Each end of a motor's stator core needs an insulating piece between steel and coils. The same piece should serve both ends.

Work from the core's end face and its axis. The core has a 30 mm bore and twelve teeth, 4.8 mm wide, reaching out to a yoke 24.6 mm from the axis. Between the teeth the bore is closed by thin bridges, whose outer faces are 15.5 mm from the axis. Coils are pushed on from outside and must stop 16 mm from the axis. Their formers are 4.85 mm wide and 42.45 mm long inside, over a core 40 mm long. The end turns rise 5.2 mm above the core. At one end a circuit board, a ring of 30 mm bore, has to rest clear above them. A 29 mm rotor passes through.

The winding may reach 130 °C. 6,000 a year.

Two jobs make the shape: spokes that cover the teeth's ends, and a collar that stops the coils.

The spokes are 4.8 mm wide like the teeth and 1.2 mm thick, so two of them and the core are 42.4 mm long and the formers still slide on. They end 0.05 mm short of the yoke.

The collar is twelve-sided, its flats 16 mm from the axis, so every coil meets a flat face. It is 5.5 mm high, which holds the board 0.3 mm above the end turns. Its bore is 30.2 mm, just behind the core's, so it cannot come nearer the rotor than the steel. That leaves a 0.9 mm wall at the foot.

Four pegs, 0.9 mm thick and 1.5 mm long, stand in the slots' floors, 0.1 mm outside the bridges, and centre the piece. The formers align the spokes.

Glass-filled flame-retardant nylon stands the heat and fills these thin sections. It is moulded, parted at the face on the core, with 0.5° of draft on the collar.

CAD program (FreeCAD, mm):

```python
"""Coil insulator."""

import math
import FreeCAD as App
import Part
from FreeCAD import Vector

GLUE_GAP = 0.05
MOULD_DRAFT = 1
SLOTS = 12
TOOTH_W = 4.8
TOOTH_FROM = 16
TOOTH_TO = 24.6
PEG_D, PEG_LENGTH, PEG_CIRCLE, PEGS = 0.9, 1.5, 32.1, 4  # they stand in the slots' floors
INSULATOR_T, INSULATOR_BORE, INSULATOR_HEIGHT = 1.2, 30.2, 5.5


def turned(point, angle):
    c, s = math.cos(math.radians(angle)), math.sin(math.radians(angle))
    return (point[0] * c - point[1] * s, point[0] * s + point[1] * c)


def pattern(point, count):
    return [turned(point, 360 * k / count) for k in range(count)]


def lean(height, draft):
    return height * math.tan(math.radians(draft))


def outline(apothem, z):
    corner = (apothem, apothem * math.tan(math.pi / SLOTS))
    points = [Vector(x, y, z) for x, y in pattern(corner, SLOTS)]
    return Part.makePolygon(points + points[:1])


PEG_PLACES = pattern(turned((PEG_CIRCLE / 2, 0), 45), PEGS)

draft = lean(INSULATOR_HEIGHT, MOULD_DRAFT / 2)

# stops the coils, and carries their board
ring = Part.makeLoft([outline(TOOTH_FROM, 0), outline(TOOTH_FROM - draft, INSULATOR_HEIGHT)], True, True)

tooth = Part.makeBox(
    TOOTH_TO - GLUE_GAP - INSULATOR_BORE / 2, TOOTH_W, INSULATOR_T,
    Vector(INSULATOR_BORE / 2, -TOOTH_W / 2, 0),
)
teeth = [tooth.rotated(Vector(0, 0, 0), Vector(0, 0, 1), 360 * k / SLOTS) for k in range(SLOTS)]

bore = Part.makeCone(INSULATOR_BORE / 2, INSULATOR_BORE / 2 + draft, INSULATOR_HEIGHT)
pegs = [
    Part.makeCone(PEG_D / 2 - 0.03, PEG_D / 2, PEG_LENGTH, Vector(x, y, -PEG_LENGTH))
    for x, y in PEG_PLACES
]

insulator = ring.multiFuse(teeth).removeSplitter()
insulator = insulator.cut(bore)
insulator = insulator.multiFuse(pegs).removeSplitter()

result = insulator
Part.show(result)
```
